When the robot is lifted, its drive wheels hang down. Something has to end that movement softly and without a clank. Design that stop.

It sits on the flat steel bottom plate, round a fixed upright 10 mm rod, and should stay there without further parts. The tail of the swinging arm is above it. With the robot standing, the tail's underside is 35 mm above the plate; it may come down 12 mm before it touches. The tail has a slot for the rod, 15 mm long and 11 mm wide, which your part must not enter. The force when the wheel hangs is about 50 N.

Indoor air, no oil. Two per robot, 1,000 a year.

A soft ring on the rod does the whole job. I saw it from natural rubber tube; the shape needs no mould.

The length follows from the gap: 35 - 12 = 23 mm. The 9 mm bore is stretched over the 10 mm rod, so the ring grips and stays down. The outside is 21 mm, which leaves a land of 3 mm at each end of the 15 mm slot and 5 mm along its sides. Over the 207 mm² that meets the arm, 50 N is only 0.24 MPa, so the rubber gives a little and is not overworked.

CAD program (build123d, mm):

```python
"""Droop stop."""

from build123d import *

SHELL_T = 3
SEAM_Z = 180
SKIRT_H = 147
PLATE_T = 5
PLATE_TOP = SEAM_Z - SKIRT_H + SHELL_T + PLATE_T
WHEEL_D = 165
AXLE_Z = WHEEL_D / 2
ARM_BOTTOM = -6.5
DROOP_D = 21
STOP_BORE = 9
STOP_GAP = 12
DROOP_L = AXLE_Z + ARM_BOTTOM - PLATE_TOP - STOP_GAP


def facing_up(wire):
    face = Face(wire)
    return face if face.normal_at().Z > 0 else -face


def turned(profile):
    """A solid of revolution about z from (radius, z) corners."""
    with BuildPart() as part:
        with BuildSketch(Plane.XZ):
            add(facing_up(Wire.make_polygon(profile)))
        revolve(axis=Axis.Z)
    return part.part


outer = DROOP_D
bore = STOP_BORE
z0 = 0
z1 = DROOP_L

result = turned([(bore / 2, z0), (outer / 2, z0), (outer / 2, z1), (bore / 2, z1)])
```
